- Carries a vacuum gauge's two circuit boards above its pressure sensor, keeps their loads off the sensor, and screens it electrically.
- Stands on a 304 stainless base. Heights are from the base's shoulder, which is flat out to 36.3 mm diameter round a locating step 34.1 mm across and 1.5 mm high.
- The boards rest on three bought M2.5 clinch standoffs, 4 mm long with a 4.2 mm barrel, at 12.5 mm radius and 72°, 108° and 270°. Their upper ends are at 25.8 mm.
- Sensor: 30 mm across up to 14 mm; a cap and a tube on it reach 21.05 mm.
- A 0.5 mm signal lead, fitted first, rises on the axis. Its loop reaches 2.75 mm out.
- Solder tails hang down to 24.4 mm.
- The case round it has a 37.1 mm bore.
- Load: 100 N sideways, 71 mm up, shared with the case.
- Air, 0 to 80 °C.
- 6,000 a year.

An upturned cup bridges the sensor, carries the boards and screens it in one piece. It is deep drawn from 1 mm 304, the base's own steel, so stitch welds can join the two. The blank is about 65 mm across before trim allowance, 1.85 times the cup's mean diameter, so it is drawn twice.

The 34.2 mm bore locates on the step with 0.1 mm play. The outside, 36.2 mm, stays on the flat shoulder and clears the case by 0.45 mm.

With the cup 22.8 mm high, the standoffs end flush with the underside, 0.75 mm above the sensor's cap and tube. The top is 1.6 mm below the solder tails. The 3 mm outer corner leaves the top flat to 15.1 mm radius; the standoff holes reach 14.6 mm.

The 6 mm middle hole passes over the lead's loop with 0.25 mm to spare.

If the wall took the whole load, its foot would see 100 N × 71 mm / 947 mm³ = 7.5 MPa. The stitches and the more flexible top see more and need a load test.

The part in CadQuery (millimetres):

```python
"""Shield. Screens the sensor and bridges it, so that no load from the plug or the boards reaches it."""

from math import cos, radians, sin
import cadquery as cq

CASE_T = 0.5
BASE_Z = 29
END_Z = 81.3
SPIGOT_H = 4.5
PLUG_RISE = 6.3
BOARD_T = 1.6
COLUMN_R, COLUMN_ANGLES = 12.5, (72, 108, 270)  # clear of the plug and the trimmers on the upper board
COLUMNS = [(COLUMN_R * cos(radians(a)), COLUMN_R * sin(radians(a))) for a in COLUMN_ANGLES]
UPPER_L = 12
LOWER_D = 4.2
LOWER_L = 4
SHIELD_D, SHIELD_T, SHIELD_CORNER, SHIELD_HOLE = 36.2, 1, 3, 6
PLUG_Z = END_Z - CASE_T
OUTPUT_Z = PLUG_Z - PLUG_RISE - BOARD_T
SENSOR_Z = OUTPUT_Z - UPPER_L - BOARD_T
SHIELD_Z = BASE_Z + SPIGOT_H
SHIELD_L = SENSOR_Z - LOWER_L + SHIELD_T - SHIELD_Z


def dome(d, height, corner):
    return cq.Workplane("XY").circle(d / 2).extrude(height).faces(">Z").edges().fillet(corner)


def drawn_cup(d, height, corner, wall):
    return dome(d, height, corner).cut(dome(d - 2 * wall, height - wall, corner - wall))


result = (
    drawn_cup(SHIELD_D, SHIELD_L, SHIELD_CORNER, SHIELD_T)
    .faces(">Z")
    .workplane(origin=(0, 0, 0))
    .hole(SHIELD_HOLE)
    .pushPoints(COLUMNS)
    .hole(LOWER_D)
)
```
